Lights in the corners of a driverless vehicle tell people nearby what it is doing. This part is the window of a rear corner light. It fills a gap in the body's wall and must be seen from behind and from the side.

Sizes are in mm from the point where the two outer faces would meet.

- The gap runs 89 along each face and is 20.3 high. The body's corner has a radius of 20, and the window lies flush with it.
- A 2 mm sheet floor lies on top, with two 3.4 holes: 13 from one face and 79 from the other, and the reverse.
- The light source is a white LED module, 26 × 10 × 6, which will be glued to the window's inner side. The light must show green.
- Inside, 30 behind each face is free, and a square of 60 in the corner.
- Build 200 a year, the same part for left and right.

The window has to spread one small lamp's light to two faces. A solid block does this, because the light travels inside it to both outer sides, provided that these are matt. It is green-tinted acrylic, 20 mm thick, laser cut. At 200 a year that avoids a mould.

The cut leaves the edges clear, and clear outer faces would hold back much of the light: the lamp's beam meets both at 45°, and acrylic reflects all that comes at more than 42°. From straight behind, the window could look dark. So the two outer faces and the round corner between them are sanded evenly matt after cutting, which scatters the light out in all directions. The other edges stay as cut.

Cast sheet sold as 20 mm can be some 2 mm thicker or thinner, and the gap leaves only 0.3. So 25 mm sheet is milled to between 19.9 and 20.1 before it is cut. The milled side goes on top, where the sheet floor hides it.

In plan it is an L with legs of 88.7 mm, which leaves 0.3 mm in the gap, and 24 mm deep. The outer corner has the body's 20 mm radius. The inner corner is cut off at 45°, giving a flat 31 mm wide for the 26 mm lamp, aimed at the corner.

Two M3 threads, 10 mm deep, let it hang from the sheet above with no screw showing in the faces. The L is symmetrical, so one part fits both sides.

CAD program (OpenSCAD, mm):

```openscad
// Rear lens.

$fn = 96;

PITCH = 0.5;      // M3
TAP_DRILL = 2.5;  // M3
REAR_CORNER = 20;
LENS_L = 89;
LENS_H = 20;
LENS_DEPTH = 24;
LENS_THREAD = 10;
LENS_SCREWS = [[-13, 10 - LENS_L], [10 - LENS_L, -13]];  // from the body's corner
eps = 0.01;

// The room that a twist drill leaves below z = 0.
module drilled(d, depth) {
    rotate_extrude()
        polygon([
            [0, eps],
            [0, -depth - d / 2 / tan(59)],
            [d / 2, -depth],
            [d / 2, eps]
        ]);
}

// Blind threads, drilled two pitches deeper.
module tapped(points, d, depth) {
    for (p = points)
        translate(p) {
            translate([0, 0, -depth])
                cylinder(d = d, h = depth + eps);
            drilled(TAP_DRILL, depth + 2 * PITCH);
        }
}

module lens(radius) {
    leg = LENS_L - 0.3;
    inner = -LENS_DEPTH;
    steps = $fn / 4;
    corner = [
        for (i = [0 : steps])
            let (a = 90 * i / steps)
            [radius * (cos(a) - 1), radius * (sin(a) - 1)]
    ];

    difference() {
        translate([0, 0, -LENS_H])
            linear_extrude(LENS_H)
                polygon(concat(
                    [[0, -leg]],
                    corner,
                    [
                        [-leg, 0],
                        [-leg, inner],
                        [inner - 22, inner],
                        [inner, inner - 22],
                        [inner, -leg]
                    ]
                ));
        tapped(LENS_SCREWS, 3, LENS_THREAD);
    }
}

lens(REAR_CORNER);
```
